A resolver's rotor sits on the tail of a motor shaft and must be clamped endways, without a key, by one central screw.

- Rotor sleeve: bore 10 mm, outside 16 mm. Its end face stands 0.5 mm beyond the shaft's end.
- Screw: M4 socket head, head 7 mm across, pulling with about 2,000 N.
- The piece between them turns at 3,300 rpm. Fixed parts around it leave a 30 mm circle, and the screw head needs 4 mm of the 7.5 mm behind the sleeve.
- Dry, under a cover.
- 3,000 a year.

The screw's head is narrower than the sleeve's 10 mm bore, so it would fall inside. A washer has to bridge the bore and press on the sleeve alone.

- Its outside is 14 mm, which bears on a ring 2 mm wide: 75 mm² at 27 MPa. It stays within the sleeve's 16 mm.
- It is 3 mm thick, because it is loaded inside the bore and supported outside it. A thin standard washer would dish into the 0.5 mm gap. Shear round the head is 2,000/(π × 7 × 3) = 30 MPa. With the head it takes 7 of the 7.5 mm.
- The hole is 4.5 mm, free for M4.
- The outer edge on the screw's side is chamfered 0.5 mm.

It is drilled, chamfered and parted from C45 bright bar in one chucking, then zinc plated.

CAD program (FreeCAD, mm):

```python
"""Resolver washer."""

import FreeCAD as App
import Part
from FreeCAD import Vector

LEAD_IN = 0.5
TAIL_WASHER = (4.5, 14, 3)


def washer(bore, outside, thick):
    disc = Part.makeCylinder(outside / 2, thick)
    return disc.cut(Part.makeCylinder(bore / 2, thick))


bore, outside, thick = TAIL_WASHER
disc = washer(bore, outside, thick)
rim = [
    e
    for e in disc.Edges
    if isinstance(e.Curve, Part.Circle)
    and abs(e.Curve.Radius - outside / 2) < 1e-6
    and abs(e.Curve.Center.z - thick) < 1e-6
]
disc = disc.makeChamfer(LEAD_IN, rim)

result = disc
Part.show(result)
```
